A foam-winged toy aircraft of 110 g needs a hard nose that meets the wall first, at 2 m/s, and gives the nose leg something to screw into. Measure from the front rotor's axis, at the height of the leg's upper face (x aft). The wing's nose is a V with its point near x = -61 and edges swept 43°; under this part, which is glued on, the foam is set back 1.3 mm from those edges. The foam's crown is about 10 mm high at the rotor opening, whose radius is 33 mm. Two 1.7 mm tapping screws come up from the leg at x = -45, y = ±8.8 and reach 4.8 mm in; round each, a collar of 4.2 mm inside diameter stands 0.6 mm above the leg's upper face. A guard over the rotor meets this part with a 9 mm wide spine ending at x = -31, a tongue 7 mm wide that slips underneath as far as x = -38, and a rim from 33.3 to 36.5 mm radius that starts at x = -12. Yearly need: 60,000.

The part is a thin shell over foam: the shell spreads the knock and resists scuffing, and the foam absorbs some of it. ABS is tough, takes a polished surface and holds tapping screws, and injection moulding suits 60,000 a year.

The wall is 1.2 mm and follows the foam's upper skin, with a skirt down both leading edges. The skirt's lower edge is level at the leg's seat and rises about 1.6 mm toward the rear. Two bosses of 3.8 mm reach down through the foam to the leg, with 1.4 mm pilots 6 mm deep, so the screws pull plastic against plastic and do not crush the foam. They also tie the shell to the leg, and being far stiffer than the foam they carry most of a knock past it. At 2 m/s the aircraft brings 0.22 J, and no sum here shows that the bosses hold: run the first mouldings against a wall at that speed.

The rotor opening is cut at 33.3 mm radius, just outside the duct. The shell stops 0.3 mm short of the guard's rim and spine, because only foam locates the two pieces. A short stub carries on the line of the spine and hides its tongue. The shell runs back to about 50 mm off the centre line.

The model, in FreeCAD:

```python
"""Nose piece. x points aft; the origin lies 57 mm aft of the front rotor's axis and 38.5 mm below the leg's upper face."""

import math
import FreeCAD as App
import Part
from FreeCAD import Vector

ARM = 57  # centre to each rotor axis
STATION = 26
CHORDS = [(-124, 114), (-103, 112), (-77, 108), (-52, 102), (-28, 94), (-6, 88), (14, 88), (35, 90), (56, 93), (76, 98)]
UPPER = [
    (42.5, 47, 50, 56, 60, 59.5, 57.5, 52.5, 50),
    (41.5, 46.5, 51.5, 59, 60, 57, 54.5, 51.5, 48),
    (41.5, 49, 55.5, 57.5, 56.5, 53.5, 51, 46.5, 43.5),
    (42.5, 48.5, 53, 53.5, 53.5, 52, 50, 47, 44.5),
    (42.5, 46.5, 50, 51.5, 51.5, 51, 50, 48.5, 47),
    (42.5, 45.5, 48.5, 50, 50.5, 50.5, 50, 49.5, 48.5),
    (42.5, 45, 47, 49, 49.5, 49.5, 49.5, 49, 49),
    (42, 44, 46, 47.5, 48.5, 49, 49, 49, 49),
    (41.5, 42.5, 44, 45, 46, 46.5, 47, 47.5, 47.5),
    (41, 41.5, 42, 42.5, 43, 43.5, 44, 44.5, 45),
]
REACH = 140  # past the part's tip and sides
HUMP_FROM, HUMP_STEP, HUMP_HALF = -104, 16, 26
HUMP = [(42, 20), (50, 20), (57.5, 23), (64, 24), (67.5, 23), (69, 17.5), (69, 15), (67.5, 12.5), (65, 11), (62, 9), (58.5, 9), (52, 9)]  # crest, drop to the side
SKY = 90  # above everything
PLAN = [(-118, 0, 4), (-20.5, 105, 0)]  # x, y, corner radius
PLAN_Z, EDGE_DRAFT, EDGE_R = 42, 3, 1.2
GAP = 0.3
OPENING_R = 33.3
SPINE_W = 9
SPINE_FROM = -88
FRONT_TONGUE = [(-95, 3.5), (-86, 3.5)]
FRONT_RIM_R, FRONT_RIM_FROM = 36.5, -69
NOSE_T, NOSE_SEAT = 1.2, 38.5
NOSE_EDGE = [(-76, 56), (-70, 48), (-66, 40.5), (-58, FRONT_RIM_R)]  # rear edge of the nose piece
NOSE_EDGE_R = 12  # at its third corner
SKIRT_RISE = [(-92, NOSE_SEAT), (-60, 41)]
NOSE_SCREW = (-102, 8.8)
PILOT_D = 1.4
PILOT_DEEP = 6
BOSS_D = 3.8
DRAFT = 1


def tan(degrees):
    return math.tan(math.radians(degrees))


def both(points):
    """Points of the right side, and their twins on the left."""
    return [*points, *((x, -y) for x, y in reversed(points) if y)]


def pin(x, y, d, start, end, taper):
    """A drafted round that has its diameter at the height start."""
    height = end - start
    return Part.makeCone(d / 2, d / 2 - height * tan(taper), height, Vector(x, y, start))


def rib_section(points):
    """A section that stands on the floor and is topped by a smooth line through the points."""
    points = [Vector(*p) for p in points]
    first, last = points[0], points[-1]
    top = Part.BSplineCurve()
    top.interpolate(Points=points, Parameters=[float(i) for i in range(len(points))])
    rest = Part.makePolygon([last, Vector(last.x, last.y, 0), Vector(first.x, first.y, 0), first])
    return Part.Wire([top.toShape(), *rest.Edges])


def under_rows(rows):
    """All that lies under a surface lofted from tip to tip."""
    sections = []
    for k in range(1 - len(rows), len(rows)):
        (x0, x1), heights = CHORDS[abs(k)], rows[abs(k)]
        sections.append(rib_section([(x0 + (x1 - x0) * i / (len(heights) - 1), k * STATION, z) for i, z in enumerate(heights)]))
    return Part.makeLoft(sections, True, False, False, 8)


def upper_skin():
    """All that lies under the upper skin: hump and wing."""
    hump = Part.makeLoft(
        [rib_section([(HUMP_FROM + k * HUMP_STEP, y, crest - drop * (y / HUMP_HALF) ** 2) for y in (-HUMP_HALF, 0, HUMP_HALF)]) for k, (crest, drop) in enumerate(HUMP)],
        True, False, False, 8)
    # the front half of the hump is enough for the nose
    hump = hump.common(Part.makeBox(REACH, 2 * REACH, SKY + 10, Vector(-REACH, -REACH, -10)))
    return hump.fuse(under_rows(UPPER))


def wedge_outline(z, grow):
    """The V of the leading edges at one height, with its round tip."""
    (tip, _, radius), (rear, half, _) = PLAN
    out = grow + (PLAN_Z - z) * tan(EDGE_DRAFT)
    angle = math.atan2(half, rear - tip)
    centre = Vector(tip + radius / math.sin(angle), 0, z)
    sweep = math.degrees(angle)
    arc = Part.makeCircle(radius + out, centre, Vector(0, 0, 1), 90 + sweep, 270 - sweep)
    x = rear + out
    y = (x - tip + out / math.sin(angle)) * math.tan(angle)
    sides = Part.makePolygon([arc.Vertexes[-1].Point, Vector(x, -y, z), Vector(x, y, z), arc.Vertexes[0].Point])
    return Part.Wire([arc, *sides.Edges])


def nose_wedge(grow=0):
    """The drafted body inside the V of the leading edges, which is given at PLAN_Z."""
    low, high = 22, 72
    return Part.makeLoft([wedge_outline(low, grow), wedge_outline(high, grow)], True, True)


def top_edges(body):
    """The edges round the upper skin of a body that is cut from it."""
    skins = [face for face in body.Faces if isinstance(face.Surface, Part.BSplineSurface)]
    return max(skins, key=lambda face: face.Area).OuterWire.Edges


def nose_plan():
    """What the nose piece covers, seen from above, drawn out upwards."""
    start = 20
    height = SKY - start
    points = [Vector(x, y, start) for x, y in both([(-REACH, NOSE_EDGE[0][1]), *NOSE_EDGE])]
    plan = Part.Face(Part.makePolygon([*points, points[0]])).extrude(Vector(0, 0, height))
    corners = [e for e in plan.Edges if abs(e.CenterOfMass.x - NOSE_EDGE[2][0]) < 0.01 and abs(e.Length - height) < 0.01]
    plan = plan.makeFillet(NOSE_EDGE_R, corners)

    axis = Vector(-ARM, 0, start)
    stub_from, stub_to = FRONT_TONGUE[0][0], SPINE_FROM - GAP
    stub = Part.makeBox(stub_to - stub_from, SPINE_W, height, Vector(stub_from, -SPINE_W / 2, start))  # stub of the spine
    opening = Part.makeCylinder(OPENING_R, height, axis).cut(stub)
    rim = Part.makeCylinder(FRONT_RIM_R + GAP, height, axis)
    rim = rim.common(Part.makeBox(REACH, 2 * REACH, height, Vector(FRONT_RIM_FROM - GAP, -REACH, start)))
    return plan.cut(opening).cut(rim)


def under_skirt():
    """All that lies under the lower edge of the nose piece."""
    outline = [(-REACH, 0), (-REACH, NOSE_SEAT), *SKIRT_RISE, (0, SKIRT_RISE[-1][1]), (0, 0), (-REACH, 0)]
    face = Part.Face(Part.makePolygon([Vector(x, -REACH, z) for x, z in outline]))
    return face.extrude(Vector(0, 2 * REACH, 0))


skin = upper_skin()

nose = skin.translated(Vector(0, 0, NOSE_T)).common(nose_wedge()).Solids[0]
# leading edges and the foot of the hump, but not the cut across the rear
nose = nose.makeFillet(EDGE_R, [edge for edge in top_edges(nose) if edge.BoundBox.XMin < -ARM])
nose = nose.common(nose_plan())

cavity = skin.common(nose_wedge(-NOSE_T))
for x, y in both([NOSE_SCREW]):
    cavity = cavity.cut(pin(x, y, BOSS_D, NOSE_SEAT - 1, 55, -DRAFT / 2))
nose = nose.cut(cavity)
nose = nose.cut(under_skirt())

# cored holes for the tapping screws
for x, y in both([NOSE_SCREW]):
    nose = nose.cut(pin(x, y, PILOT_D, NOSE_SEAT, NOSE_SEAT + PILOT_DEEP, DRAFT * 0.6))

result = nose
Part.show(result)
```
